- Holds down the lid of an outdoor robot, by hand and without tools; one at each corner, 100 a year.
- Screws onto a fixed M6 steel stud that stands 13.5 mm above the lid's flat top. The lid's hole is 7 mm.
- Equipment may rest on all four: 250 N down on each. The stud must never touch it, and the equipment mustn't be scratched.
- Gloved hands, rain and mud. When dirt has jammed it, a tool must be able to free it.
- Nothing limits its width within 23 mm of the stud's axis; there, at the two rear corners, a strip stands 1.2 mm above the lid's top. Keep it under 20 mm high.

It is a hand nut and a buffer in one. Acetal suits both: it doesn't rust onto a steel stud, takes up little water and won't scratch what stands on it. At 100 a year I mill it from stock and tap it, with no mould.

It is 40 mm across with four flatter flanks, 37 mm across, so a wet glove can turn it. The height is 16 mm. The M6 thread runs through and ends in a recess 9 mm wide and 2 mm deep. The stud's tip, at 13.5 mm, stays 0.5 mm below the recess floor and 2.5 mm below the top.

Four 4 mm holes, 8 mm deep on a 27 mm circle, take a pin spanner when the thread is jammed. A 0.8 mm chamfer breaks the top edge.

CAD program (OpenSCAD, mm):

```openscad
// Deck knob. Hand nut and buffer; a pin spanner fits its four holes.

$fn = 192;

KNOB_D = 40;
KNOB_FLATS = 37;
KNOB_FLANK = 32;
KNOB_H = 16;
KNOB_EDGE = 0.8;
KNOB_HOLE = 4;
KNOB_HOLE_R = 13.5;
KNOB_HOLE_DEPTH = 8;
KNOB_RECESS = 9;
KNOB_RECESS_DEPTH = 2;
DECK_STUD_M = 6;

eps = 0.01;

// Round body with its top edge chamfered
module chamfered_disc(r) {
    rotate_extrude()
        polygon([
            [0, 0],
            [r, 0],
            [r, KNOB_H - KNOB_EDGE],
            [r - KNOB_EDGE, KNOB_H],
            [0, KNOB_H]
        ]);
}

module knob_body() {
    intersection() {
        chamfered_disc(KNOB_D / 2);
        // Each flank is a shallow arc, centred beyond the axis
        intersection_for(angle = [45, 135, 225, 315])
            rotate([0, 0, angle])
                translate([KNOB_FLATS / 2 - KNOB_FLANK, 0, 0])
                    chamfered_disc(KNOB_FLANK);
    }
}

module knob() {
    difference() {
        knob_body();

        // Stud bore and recess
        translate([0, 0, -eps])
            cylinder(h = KNOB_H + 2 * eps, d = DECK_STUD_M);
        translate([0, 0, KNOB_H - KNOB_RECESS_DEPTH])
            cylinder(h = KNOB_RECESS_DEPTH + eps, d = KNOB_RECESS);

        // Pin spanner holes
        for (a = [0, 90, 180, 270])
            rotate([0, 0, a])
                translate([KNOB_HOLE_R, 0, KNOB_H - KNOB_HOLE_DEPTH])
                    cylinder(h = KNOB_HOLE_DEPTH + eps, d = KNOB_HOLE);
    }
}

knob();
```
